At one end of a portable lifter's housing, two posts hold the sheet-steel cover at its height above the base plate. The other end has its own support, so the height must match.

From the base plate's inner face:
- the cover's inner face is at 158.5 mm
- base plate (5 mm) and cover (1.5 mm) each have a 4.5 mm screw hole on the post's axis; the one in the base is countersunk from outside
- the cover's end and one of its long sides each come within 8.5 mm of the axis

The post carries no lifting load, only the cover with its panel, and knocks in a van. The depot takes the cover off often, and the post must not turn with the screw. Dry indoor air inside the housing, some condensation. 300 a year, two per lifter.

This is a spacer with a thread at each end, so it starts as hexagon bar, faced to 158.5 mm and tapped M4 at both ends. Free-cutting steel suits the two deep small threads, and zinc plating deals with condensation.

The bar is 10 mm across flats. That leaves 3 mm of steel between thread and flat, and its corners reach 5.8 mm from the axis, inside the 8.5 mm that the cover's end allows. The flats take a spanner, so the post can be held while the countersunk screw in the base is tightened. It then stays put when the cover's screw is undone.

Each thread is 12 mm deep with 3 mm more of drilled hole for the tap, so ordinary short screws never reach the bottom. Both ends are the same, so it cannot be fitted the wrong way up.

The part in FreeCAD (millimetres):

```python
"""Cover pillar."""

import math

import FreeCAD as App
import Part
from FreeCAD import Vector

PITCH = {3: 0.5, 4: 0.7, 5: 0.8, 8: 1.25}
BODY_H = 160
SHEET = 1.5
WALL_H = BODY_H - SHEET
PILLAR_AF, PILLAR_THREAD = 10, 12


def rod(d, z0, z1):
    return Part.makeCylinder(d / 2, abs(z1 - z0), Vector(0, 0, min(z0, z1)))


def drilled(d, depth, thread=0, thread_depth=0):
    """A blind hole down from z = 0, with the drill's point; a thread is plain, at its major diameter."""
    hole = rod(d, -depth, 0)
    point = 0.3 * d
    hole = hole.fuse(Part.makeCone(0, d / 2, point, Vector(0, 0, -depth - point)))
    if thread:
        hole = hole.fuse(rod(thread, -thread_depth, 0))
    return hole.removeSplitter()


def hexagon(af, z0, z1):
    r = af / 2 / math.cos(math.radians(30))
    corners = [
        Vector(r * math.cos(math.radians(60 * i)), r * math.sin(math.radians(60 * i)), z0)
        for i in range(6)
    ]
    profile = Part.Face(Part.makePolygon(corners + corners[:1]))
    return profile.extrude(Vector(0, 0, z1 - z0))


length = WALL_H

bar = hexagon(PILLAR_AF, 0, length)
hole = drilled(4 - PITCH[4], PILLAR_THREAD + 3, 4, PILLAR_THREAD)
bar = bar.cut(hole.rotated(Vector(0, 0, 0), Vector(1, 0, 0), 180))
bar = bar.cut(hole.translated(Vector(0, 0, length)))

result = bar.removeSplitter()
Part.show(result)
```
